When our cutter spindle is raised or lowered, its drum slides through a flat belt and tries to drag the belt along. Two forked plates, one over the belt and one under it, keep it level. They hang from the machine's deck on two pillars, and we need those pillars.

Measured down from the deck's underside, the upper plate lies from 22 to 28 mm and the lower one from 78 to 84 mm. The deck has two M10 threads, 20 mm deep, 38 mm to the right of the spindle's axis and 74 mm before and behind it. The plates will be cut to suit the pillars. The belt's outside runs 48 mm from the axis. The guard's floor is 161 mm below the deck.

The belt pushes on a plate with less than 1,300 N, shared by both pillars. With two per machine, that makes 300 a year.

Each pillar is a piece of tube, 20 mm outside with a 4 mm wall, sawn 84 mm long. It reaches from the deck to the underside of the lower plate, so its length sets the lower plate's height and both ends are plain cuts.

A long M10 screw goes up through the 12 mm bore into the deck's thread. It clamps the tube along its whole length, so the pillar needs no thread or foot of its own, and an M10 washer, 20 mm across, just covers the lower end.

Both plates are welded to the tube, which S235 allows, and the guide goes on and comes off as one unit. The belt's push gives 650 N / 201 mm² = 3.2 MPa straight along the wall. It also bends the tube, since the belt bears on the plate to one side of it. Even with the whole 650 N where the belt passes midway between the tubes, 75 mm from either one's axis, that adds 650 N × 75 mm / 684 mm³ = 71 MPa. Together the push gives at most about 75 MPa. The screw, of grade 8.8 and tightened as usual to about 25 kN, presses the wall with another 25,000 N / 201 mm² = 124 MPa. That makes about 200 MPa at worst, still under S235's yield of 235 MPa.

At its place the tube passes 25 mm outside the belt. It is blackened after welding.

The model, in build123d:

```python
"""Belt guide pillar."""

from build123d import *

DECK_Z = 535
DECK_T = 20
BELT_W = 40
BELT_Z = 462
BELT_GUIDE_T = 6
BELT_PLAY = 5
BELT_GUIDE_TUBE = (20, 4)
BELT_GUIDE_L = DECK_Z - DECK_T - BELT_Z + BELT_W / 2 + BELT_PLAY + BELT_GUIDE_T


def turned(profile, mode=Mode.ADD):
    """A profile of (diameter, z), revolved about z."""
    with BuildSketch(Plane.XZ) as sketch:
        Polygon(*[(d / 2, z) for d, z in profile], align=None)
    revolve(sketch.sketch, Axis.Z, mode=mode)


def ring(bore, d, zs, mode=Mode.ADD):
    turned([(bore, zs[0]), (d, zs[0]), (d, zs[1]), (bore, zs[1])], mode)


d, wall = BELT_GUIDE_TUBE
with BuildPart() as pillar:
    ring(d - 2 * wall, d, (-BELT_GUIDE_L, 0))

result = pillar.part
```
